Two M4 screws hold a plastic terminal box, and the plastic terminal block inside it, on a valve's iron body. Each screw needs a spacer, so that it stays tight after years of heat and shaking. That makes 200,000 spacers a year.

Take the body's top face as datum. The box's edge stands on it. Round the screws, a sponge gasket with 6 mm holes fills 0 to 1.35 mm, the box floor 1.35 to 3 mm and the block's foot 3 to 5 mm. Floor and foot have 6.1 mm holes, and both must be held down without play. The foot is 8.6 mm wide round the screw.

A 7.6 mm spring washer sits under each screw head. At one of the two places the valve's earth strap is clamped between washer and spacer, so the spacer must also conduct fault current to the body.

Plastic creeps under a screw, and here the screw also closes the earth path. The sleeve therefore takes the clamping force itself, metal on metal from washer to body. C360 brass conducts and is turned, drilled and parted from bar in one operation.

Under the head it is 4.96 mm long, against 5.00 mm from the body to the top of the block's foot. The head nips box and block by 0.04 mm, and then the sleeve meets the body and the plastic takes no more.

The shank is 6 mm outside for the 6.1 mm holes, and the bore is 4.3 mm for the M4 screw. That leaves π/4 x (6² - 4.3²) = 13.8 mm² of brass. The screw's own stress area is 8.8 mm², so the sleeve is always the less stressed of the two.

The head is 8.5 mm across and 1 mm thick. It stays within the foot's 8.6 mm width and gives the washer and the strap a full seat.

CAD program (OpenSCAD, mm):

```openscad
// Sleeve, lying along X: the top of its head is at x = 0, and the end at x = 5.96 stands on the body's top face.

$fn = 96;

box_floor = 3;
tb_wall = 2;
sleeve_d = 6;
sleeve_bore = 4.3;
sleeve_head_d = 8.5;
sleeve_head_t = 1;
sleeve_l = sleeve_head_t + tb_wall + box_floor - 0.04;  // its head nips block and box, then the screw clamps metal on metal

eps = 0.01;

// A round piece about X, from x0 to x1.
module rod(d, x0, x1) {
    translate([x0, 0, 0])
        rotate([0, 90, 0])
            cylinder(d = d, h = x1 - x0);
}

module sleeve() {
    difference() {
        union() {
            rod(sleeve_head_d, 0, sleeve_head_t);
            rod(sleeve_d, 0, sleeve_l);
        }
        rod(sleeve_bore, -eps, sleeve_l + eps);
    }
}

sleeve();
```
